A robot wrist that turns 170° each way finds its zero with a slotted optical switch, which must also show on which side of zero the wrist stands. The part that works the switch is clamped between a 23.5 mm collar and a 26 mm nut on a 20 mm shaft with a flat 9.1 mm from its axis; at mid-travel the switch lies 90° clockwise from that flat. Its jaws begin 14.2 mm from the axis, with a slot 3.5 mm high and 4.3 mm deep, inside a bore of 18 mm radius. Clean-room air, no load but the clamping, 200 a year.

The nut turns against this part when it is tightened, so friction can't be trusted to keep the angle. The hole is therefore a D: 20.2 mm round, with a flat 9.2 mm from the axis that follows the shaft's.

A vane covers the half turn on the flat's side, so one of its edges meets the switch at mid-travel, to within the 3° that the D can turn in its clearance of 0.1 mm all round. The tightened nut keeps that error constant, so it is measured once on each wrist and set in the controller as an offset. The other edge would need 180°, or 177° at worst, and is never reached, which leaves one zero and a clear signal for either side.

The vane's radius of 17 mm goes 2.8 mm into the slot and clears the bore by 1 mm. The other half is 26 mm across, as wide as the nut, and passes the jaws with 1.2 mm to spare.

Stainless 304 sheet, 1.5 mm thick, leaves room on both sides in the 3.5 mm slot. Laser cutting makes the D hole as easily as a round one.

CAD program (CadQuery, mm):

```python
"""Wrist flag."""

import math

import cadquery as cq

PLATE_T = 1.5  # sheet thickness
BALL_D = 20
NUT_D = 26
SHAFT_KEY = 9.1
WRIST_FLAG_R = 17


def flag_outline(ring, vane):
    """A ring with a vane over half a turn, which tells the controller on which side of home the axis stands."""
    return (
        cq.Workplane("XY")
        .moveTo(0, -vane)
        .threePointArc((vane, 0), (0, vane))
        .lineTo(0, ring / 2)
        .threePointArc((-ring / 2, 0), (0, -ring / 2))
        .close()
    )


bore_r = BALL_D / 2 + 0.1
key_x = SHAFT_KEY + 0.1
key_y = math.sqrt(bore_r**2 - key_x**2)

# round bore with a flat for the shaft key
bore = (
    cq.Workplane("XY")
    .moveTo(key_x, -key_y)
    .lineTo(key_x, key_y)
    .threePointArc((-bore_r, 0), (key_x, -key_y))
    .close()
    .extrude(PLATE_T)
)

flag = flag_outline(NUT_D, WRIST_FLAG_R).extrude(PLATE_T).cut(bore)

result = flag
```
